We need the block that carries the fixed half of a bench pointing joint. Take the joint's axis, where it meets the block's front face, as datum.

A steel shaft bolts to that face. Its flange is 72 mm across, with a 30 mm pilot 2.5 mm long, four M6 screws on a 56 mm circle on the diagonals, and a 4 mm dowel 28 mm straight above the axis. A socket key and an M6 cap screw must reach the shaft's centre from behind.

Below is a base plate, its top 37 mm under the axis. In a row 11.5 mm behind the face it has M6 screws from underneath at ±29 mm, and 5 mm dowels at ±12 mm.

At worst, stalled drives push forward with 440 N, 53 mm above the axis, while 40 N of weight hangs 130 mm ahead. Keep within 40 mm behind the face. Indoors, 5 a year.

The load tips the block forward over its front bottom edge: 440 × 0.090 + 40 × 0.13 = 45 N·m. The two base screws stand 11.5 mm behind that edge, so each sees 45 / 0.0115 / 2 = about 2 kN, which an M6 holds in an aluminium thread 15 mm deep.

I mill it from 6061-T6 plate and anodise it. It is 23 mm thick, which puts the screw row in the middle. It is 72 mm wide with a round top of 36 mm radius, so the flange is backed all round.

The front face has the 30 mm pilot bore, 3 mm deep so that the pilot can't bottom, and four M6 threads 13 mm deep. A 14 mm hole runs right through for the 10 mm screw head and its key. The shaft's dowel is a press fit here, while the base plate's dowels slide in, so the block lifts off. The rear edges are bevelled 1.5 mm, except along the base.

CAD program (CadQuery, mm):

```python
"""Pedestal."""

import cadquery as cq

AXIS_Z = 49  # from the bench top, which the base plate lies on; the part's own z counts from the axis
PITCH = {2: 0.4, 3: 0.5, 4: 0.7, 5: 0.8, 6: 1}
CORE = {2: 1.6, 3: 2.5, 4: 3.3, 5: 4.2, 6: 5}
LEAD_IN = 0.4
TIGHT, FREE = 0.02, 0.02  # a bought dowel's hole is reamed so much under in the piece that keeps it, and over in the other
BASE_T = 12
PEDESTAL_T = 23
PEDESTAL_R = 36
PEDESTAL_BEVEL = 1.5
PEDESTAL_DROP = AXIS_Z - BASE_T
PEDESTAL_SCREW_Y, PEDESTAL_DOWEL_Y, PEDESTAL_TAP, PEDESTAL_ACCESS_D = 29, 12, 15, 14
BASE_DOWEL_D, BASE_DOWEL_DEPTH = 5, 9
FIXED_PILOT_D = 30
PILOT_L = 2.5
FLANGE_SCREW_R = 28
FLANGE_DOWEL_D, FLANGE_DOWEL_DEPTH = 4, 5.5


def drilled(d, depth, lead_in):
    """The cskHole sizes of a blind hole with a lead-in."""
    return d, d + 2 * lead_in, 90, depth


def tapped(d, depth):
    """The cboreHole sizes of a blind tapped hole, drilled three pitches deeper."""
    return CORE[d], d, depth, depth + 3 * PITCH[d]


flange = cq.Workplane("YZ")
foot = cq.Workplane("YX", origin=(-PEDESTAL_T / 2, 0, -PEDESTAL_DROP))

pedestal = (
    cq.Workplane("YZ")
    .moveTo(PEDESTAL_R, -PEDESTAL_DROP)
    .lineTo(PEDESTAL_R, 0)
    .threePointArc((0, PEDESTAL_R), (-PEDESTAL_R, 0))
    .lineTo(-PEDESTAL_R, -PEDESTAL_DROP)
    .close()
    .extrude(-PEDESTAL_T)
    .faces("<X")
    .edges("not <Z")
    .chamfer(PEDESTAL_BEVEL)
)
pedestal = (
    pedestal.copyWorkplane(flange)
    .pushPoints([(0, 0)])
    .cboreHole(PEDESTAL_ACCESS_D, FIXED_PILOT_D, PILOT_L + 0.5)
    .faces(">X")
    .edges(cq.selectors.RadiusNthSelector(0))
    .chamfer(LEAD_IN)
)
pedestal = (
    pedestal.copyWorkplane(flange)
    .polarArray(FLANGE_SCREW_R, 45, 360, 4)
    .cboreHole(*tapped(6, 13))
    .copyWorkplane(flange)
    .pushPoints([(0, FLANGE_SCREW_R)])
    .cskHole(*drilled(FLANGE_DOWEL_D - TIGHT, FLANGE_DOWEL_DEPTH, LEAD_IN))
)
pedestal = (
    pedestal.copyWorkplane(foot)
    .pushPoints([(-PEDESTAL_SCREW_Y, 0), (PEDESTAL_SCREW_Y, 0)])
    .cboreHole(*tapped(6, PEDESTAL_TAP))
    .copyWorkplane(foot)
    .pushPoints([(-PEDESTAL_DOWEL_Y, 0), (PEDESTAL_DOWEL_Y, 0)])
    .cskHole(*drilled(BASE_DOWEL_D + FREE, BASE_DOWEL_DEPTH, LEAD_IN))
)

result = pedestal
```
